Control panel body in a mower's top cover; 20,000 a year; sun and rain. Datum: ground under the drive axle, nose to -y, mm.

- Cover: crowned, about z 235 here; openings 119 × 63 at y -17 and 149.6 × 42.8 at y -83.5; six fixings at z 208: (±34, -58), (±45, 24), (±58, -111).
- Below: the electronics tray's rim, z 204.1, with a 2 mm foam gasket.
- Display board: upper face z 216.6, screws at (±51, -36), (±51, 2).
- Window: 65.7 × 25.7 × 1.5 at y -32.
- Nine rubber keys, 10 mm: x -34 to 34 by 17, y -11 and 3, none at (-17, -11); mat's upper face z 218.
- Rain sensor pins, 2.5 mm: (41, -39), (41, -27).
- Stop bar: 100 × 40 at y -84, pivots on 3 mm pins at y -135, z 217.5, through 4.5°; arms 3 thick at x ±48; springs 10 mm at (±35.25, -84); magnet carriers with inner faces at x ±26.7, y -78.4 to -65.6, down to z 214.

A hard slap on the bar is 150 N. The bar must never stick.

Sun and an exposed face point to ASA. Board, keys, window and stop bar must line up with each other, so one moulding holds them all.

A 2.5 mm flange at z 205.5 presses on the tray's gasket, and the box above it keeps rain off the board. Four bosses hang the board at its height. Rain could enter round the keys, so each has a sleeve that reaches down to the rubber mat, which is glued there. The window lies in a recess.

The stop bar works outside the sealed box. On each side a lug and a rail, 3 mm thick, hold a pressed-in pin, with 0.25 mm of play beside the arm. The bezel's ends stand 0.4 mm from the bar, more than that play, so the bar can't rub there. When it is pressed, its magnet carriers sink beside the box's side walls. Walls of 2.5 mm, like the flange, would leave them a gap of 0.25 mm, no more than the play, so there the bar could rub and, with grit, stick. The box's side walls are therefore 2.1 mm thick, with the 0.4 mm saved on the outside, and the gap is 0.65 mm. Spigots centre the springs. A wedge on each side meets the bar's lower edge at 4.5°, so most of a slap goes into the shelf and not into the pins.

It is moulded, parted at its rim. Two side pins form the hinge holes.

The model, in build123d:

```python
"""Console frame."""

import functools
from math import cos, pi, radians, tan
from build123d import *

SIDES = (1, -1)
WALL = 3.5
CROWN_Z, CROWN_Y, CROWN_R = 235.5, -15, 1075
CAMBER, CAMBER_SPAN = 32.5, 280
FALL_Y, FALL_R, FALL_SPAN = -50, 385, 215  # behind the stop bar the top falls faster, but less so over the wheels
STOP_Y = -84
STOP_W = 100
STOP_L = 40
BEZEL_Y, BEZEL_L, BEZEL_HALF, BEZEL_Z, BEZEL_LEAN, BEZEL_BLEND = -83.5, 42, 74.4, 210, 9, 2
KEYPAD_Y, KEYPAD_W, KEYPAD_L = -17, 118, 62
WINDOW_Y, WINDOW_W, WINDOW_L, WINDOW_T = -32, 66, 26, 1.5
KEYS = [(x, y) for y in (-11, 3) for x in range(-34, 35, 17) if (x, y) != (-17, -11)]
KEY_D = 10
KEY_SLEEVE = 13.6
MAT_T = 1.4
RAIN_PINS, RAIN_Z, RAIN_D = [(41, -39), (41, -27)], 234, 2.5
CONSOLE_PLAN, CONSOLE_R, CONSOLE_WALL, CONSOLE_LAND = [(28, -84.5), (28, -53), (64.5, -53), (64.5, 18.5)], 6, 2.5, 4
CONSOLE_Z = 205.5
CONSOLE_SIDE = 2.1  # the box's side walls, thinner than the rest, so that the pressed bar's magnet carriers pass them with a gap of 0.65
CONSOLE_FLOOR = 221.5
SHELF_Z = CONSOLE_Z + CONSOLE_WALL
TRAY_SCREWS, SHELF_SCREWS = [(side * x, y) for side in SIDES for x, y in ((34, -58), (45, 24))], [(side * 58, -111) for side in SIDES]
TRAY_GROMMET = (24, -6)
HINGE_Y, HINGE_Z, HINGE_PIN, HINGE_PIN_L, STOP_ANGLE = -135, 217.5, 3, 12, 4.5  # the bar's middle sinks by 4
HINGE_PIN_HOLE = HINGE_PIN - 0.1
ARM_X, ARM_T, LUG_T, ARM_PLAY = 48, 3, 3, 0.25
BEZEL_PLAY = 0.4  # more than the arms' play, so the hinge guides the bar and its ends run free
STOP_BOTTOM = 214
STOP_CROSSES = 4
STOP_BAY = (STOP_W - 6) / STOP_CROSSES
SPRINGS, SPRING_D, SPRING_WIRE = [(side * 1.5 * STOP_BAY, STOP_Y) for side in SIDES], 10, 0.8
SMALL_PILOT = 2.25
BOARD_T = 1.6
BOARDS = {
    "main": dict(at=(-15, 64, 113), outline=[(-70, -34), (82, -34), (82, 8), (68, 8), (68, 40), (-66, 40), (-70, 36)], holes=[(-57.5, -30), (-57.5, 35), (62, 35), (77, -29)],
                 sockets=dict(battery=(58, 2), pack=(75, 3), switch=(42, 4), charge=(76, -10), left=(7, -27), right=(-29, -27), cutter=(-47, -26),
                              left_encoder=(-4, -27), right_encoder=(-17, -27), cutter_signal=(-64, -14), sensor=(-64, 6), console=(30, -27))),
    "cutter": dict(at=(-99, -130, 106), outline=[(-22, -40), (22, -40), (22, 40), (-22, 40)], holes=[(x, y) for x in (-17, 17) for y in (-35, 35)],
                   sockets=dict(power=(0, 35), signal=(-17, 20), phases=(0, -33), halls=(17.5, 8))),
    "sensor": dict(at=(0, -324, 106), outline=[(-86, -13), (-80, -19), (80, -19), (86, -13), (86, 19), (-86, 19)], holes=[(x, y) for x in (-52, 52) for y in (-13, 13)],
                   sockets=dict(main=(-32, 13))),
    "display": dict(at=(0, 0, 215), outline=[(-57, 12), (-57, -48), (-23.2, -48), (-23.2, -77), (23.2, -77), (23.2, -48), (57, -48), (57, 12)],
                    holes=[(x, y) for x in (-51, 51) for y in (-36, 2)], sockets=dict(main=(-22, TRAY_GROMMET[1]))),
}


def outline(points, z=0):
    """A flat face through (x, y) points, which looks up."""
    face = Face(Wire.make_polygon([(x, y, z) for x, y in points]))
    return face if face.normal_at().Z > 0 else -face


def rounded_box(at, width, length, radius, z=0):
    """A rectangle with round corners about the point at."""
    face = outline([(at[0] + i * width / 2, at[1] + j * length / 2) for i, j in ((-1, -1), (1, -1), (1, 1), (-1, 1))], z)
    return face.fillet_2d(radius, face.vertices()) if radius else face


def drafted(face, height, draft):
    """The face drawn out along z by height; it narrows by the draft angle as it goes."""
    prism = Solid.extrude(face, (0, 0, height))
    if not draft:
        return prism
    walls = [wall for wall in prism.faces() if abs(wall.normal_at().Z) < 0.5]
    return prism.draft(walls, Plane(face.center(), z_dir=(0, 0, height)), draft)


def cone(at, d, z0, z1, draft=1):
    """A pin of diameter d at z0 that narrows by the draft angle toward z1."""
    plane, r = Plane((*at[:2], z0), z_dir=(0, 0, 1 if z1 > z0 else -1)), d / 2
    return Solid.make_cone(r, r - abs(z1 - z0) * tan(radians(draft)), abs(z1 - z0), plane) if draft else Solid.make_cylinder(r, abs(z1 - z0), plane)


def pilot_hole(at, d, mouth, floor):
    """A cored hole for a thread-forming screw; it has the diameter d at half the screw's grip."""
    return cone(at, d + 0.1, mouth, floor, 0.6)


def boss(at, d, end, root, hole):
    """A screw boss: d across at its free end, growing toward its root, and cored from the end down to the wall."""
    return cone(at, d, end, root, -0.7) - pilot_hole(at, hole, end, root + (1.5 if end > root else -1.5))


def bar_plan(a, b, thick, z):
    a, b = Vector(*a), Vector(*b)
    side = (b - a).normalized().cross(Vector(0, 0, thick / 2))
    return outline([(p.X, p.Y) for p in (a + side, a - side, b - side, b + side)], z)


def rib(a, b, thick, root, tip):
    """A drafted rib from a to b, which is thick at the height root and ends at tip."""
    return drafted(bar_plan(a, b, thick, root), tip - root, 0.6)


def span(x0, x1, y0, y1, z0, z1):
    return Solid.make_box(x1 - x0, y1 - y0, z1 - z0).moved(Pos(x0, y0, z0))


def both_sides(*shapes):
    return [*shapes, *(shape.mirror(Plane.YZ) for shape in shapes)]


def deck(x, y):
    """The height of the crowned top."""
    fall = max(y - FALL_Y, 0) ** 2 / (2 * FALL_R) * (1 - (x / FALL_SPAN) ** 4)
    return CROWN_Z - (y - CROWN_Y) ** 2 / (2 * CROWN_R) - CAMBER / 2 * (1 - cos(pi * x / CAMBER_SPAN)) - fall


@functools.cache
def under_deck(depth):
    """All that lies deeper than depth under the crowned top."""
    def point(x, y):
        normal = Vector(deck(x - 0.5, y) - deck(x + 0.5, y), deck(x, y - 0.5) - deck(x, y + 0.5), 1).normalized()
        return Vector(x, y, deck(x, y)) - normal * depth
    top = Face.make_surface_from_array_of_points([[point(x, y) for y in range(-440, 161, 20)] for x in range(-240, 241, 30)], tol=0.02, min_deg=3, max_deg=5)
    return Solid.extrude(top, (0, 0, -260))


DISPLAY_TOP = BOARDS["display"]["at"][2] + BOARD_T
MAT_TOP = DISPLAY_TOP + MAT_T
RAIL_X = ARM_X + (ARM_T + LUG_T) / 2 + ARM_PLAY
PRESSED = Pos(0, HINGE_Y, HINGE_Z) * Rot(-STOP_ANGLE, 0, 0) * Pos(0, -HINGE_Y, -HINGE_Z)


def console_corners(inset):
    """The corners of the sealed box, moved inward: x, y and the corner's radius."""
    moves = ((1, -1), (1, 1), (1, -1), (-1, -1))
    half = [(x - inset, y + way * inset, CONSOLE_R + hollow * inset) for (x, y), (way, hollow) in zip(CONSOLE_PLAN, moves)]
    return half + [(-x, y, radius) for x, y, radius in reversed(half)]


def console_plan(inset, z):
    face = outline([corner[:2] for corner in console_corners(inset)], z)
    for x, y, radius in console_corners(inset):
        face = face.fillet_2d(radius, [face.vertices().sort_by_distance((x, y, z))[0]])
    return face


def console_ears(z):
    """The four ears by which frame and tray hang from the shell."""
    return [drafted(rounded_box((x - 1.5 * x / abs(x) * (y < 0), y + (1.5 if y < 0 else -1.5)), 12, 13, 2, z), CONSOLE_WALL, 0) for x, y in TRAY_SCREWS]


def bezel_block(wall):
    """One end of the bezel (wall 0), or its hollow, which is open below."""
    outer = lambda z: BEZEL_HALF - wall - (z - BEZEL_Z) * tan(radians(BEZEL_LEAN))
    section = outline([(STOP_W / 2 + BEZEL_PLAY + wall, CONSOLE_Z), (outer(CONSOLE_Z), CONSOLE_Z), (outer(240), 240), (STOP_W / 2 + BEZEL_PLAY + 0.4 + wall, 240)])
    block = drafted(section, 60, 0).moved(Location((0, BEZEL_Y + 30, 0), (90, 0, 0)))
    block = (block & drafted(rounded_box((0, BEZEL_Y), 200, BEZEL_L - 2 * wall, 0, CONSOLE_Z), 35, 0.7) & under_deck(wall)).solid()
    return block if wall else block.fillet(BEZEL_BLEND, [block.faces().sort_by(Axis.Z)[-1].edges().sort_by(Axis.X)[-1]])


def console_room():
    """The hollows under the console frame."""
    keypad = drafted(rounded_box((0, KEYPAD_Y), KEYPAD_W - 5, KEYPAD_L - 5, 2, 216), 25, 1) & under_deck(WALL)
    return [drafted(console_plan(CONSOLE_LAND, CONSOLE_Z), CONSOLE_FLOOR - CONSOLE_WALL - CONSOLE_Z, 1), keypad, *both_sides(bezel_block(CONSOLE_WALL))]


def hinge_pins(d, start=ARM_X - HINGE_PIN_L / 2, length=HINGE_PIN_L):
    return both_sides(Solid.make_cylinder(d / 2, length, Plane((start, HINGE_Y, HINGE_Z), z_dir=(1, 0, 0))))


keypad = drafted(rounded_box((0, KEYPAD_Y), KEYPAD_W + 0.3, KEYPAD_L + 0.3, 4.2, CONSOLE_FLOOR - 1), 20, 1)
lug_x, nose, (ear_x, ear_y) = 2 * ARM_X - RAIL_X, HINGE_Y - 5, SHELF_SCREWS[0]
shelf = [(lug_x - 3, STOP_Y - 8), (lug_x - 3, nose - 1), (RAIL_X + 3, nose - 1), (ear_x + 5, ear_y - 5), (ear_x + 5, CONSOLE_PLAN[1][1] + 4)]
with BuildPart() as frame:
    with BuildSketch(Plane.XY.offset(CONSOLE_Z)):
        add(console_plan(0, 0))
        Polygon(*shelf, *[(-x, y) for x, y in reversed(shelf)], align=None)
    extrude(amount=CONSOLE_WALL)
    add(drafted(console_plan(CONSOLE_LAND - CONSOLE_SIDE, CONSOLE_Z), CONSOLE_FLOOR - CONSOLE_Z, 1))
    add([keypad & under_deck(0), *both_sides(bezel_block(0)), *console_ears(CONSOLE_Z)])
    # On each side a rail and a lug carry the hinge, and a wedge takes the bar's lower edge when it is pressed
    walls = [(lug_x, nose, HINGE_Y + 10), (RAIL_X, nose, BEZEL_Y - BEZEL_L / 2 + 1.5), (RAIL_X + 1, BEZEL_Y + BEZEL_L / 2 - 1.5, CONSOLE_PLAN[1][1] + 3)]
    wedge = span(ARM_X - 1.5, RAIL_X, STOP_Y - 12, STOP_Y + STOP_L / 2, CONSOLE_Z - 5, STOP_BOTTOM).moved(PRESSED) & span(0, STOP_W, HINGE_Y, 0, SHELF_Z - 1, STOP_BOTTOM)
    add(both_sides(wedge, *(rib((x, y0), (x, y1), LUG_T, SHELF_Z, CONSOLE_FLOOR - 0.5) for x, y0, y1 in walls)))
    add([cone(at, SPRING_D - 2 * SPRING_WIRE - 0.4, SHELF_Z, SHELF_Z + 4, 3) for at in SPRINGS])
    add(console_room(), mode=Mode.SUBTRACT)
    add([boss(at, 6.5, DISPLAY_TOP, deck(*at) - 1.5, SMALL_PILOT) for at in BOARDS["display"]["holes"]])
    add([cone(at, KEY_SLEEVE, MAT_TOP, deck(*at) - 2, -0.5) for at in KEYS])  # the mat is glued to these sleeves, so no rain passes the keys
    add([rib((x, y + 4), (x, y + 10), 7, deck(x, y) - 2.5, MAT_TOP) for x, y in KEYS if y < 0])
    add([cone(at, 5.6, RAIN_Z, 226, 0) for at in RAIN_PINS])
    add(drafted(rounded_box((0, WINDOW_Y), WINDOW_W, WINDOW_L, 3, 228), 10, 0) - under_deck(WINDOW_T), mode=Mode.SUBTRACT)
    with BuildSketch(Plane.XY.offset(224)):
        with Locations((0, WINDOW_Y)):
            RectangleRounded(WINDOW_W - 6, WINDOW_L - 6, 2)
        with Locations(*RAIN_PINS):
            Circle(RAIN_D / 2 + 0.05)
    extrude(amount=14, mode=Mode.SUBTRACT)
    add([cone(at, KEY_D + 1.2, MAT_TOP, CROWN_Z + 1, 0.7) for at in KEYS], mode=Mode.SUBTRACT)
    add([cone(at, 3.2, CONSOLE_Z, SHELF_Z, 0) for at in TRAY_SCREWS + SHELF_SCREWS], mode=Mode.SUBTRACT)
    add([*hinge_pins(HINGE_PIN_HOLE), *(cone(at, 4.4, SHELF_Z + 4, CONSOLE_Z) for at in SPRINGS)], mode=Mode.SUBTRACT)

result = frame.part
```
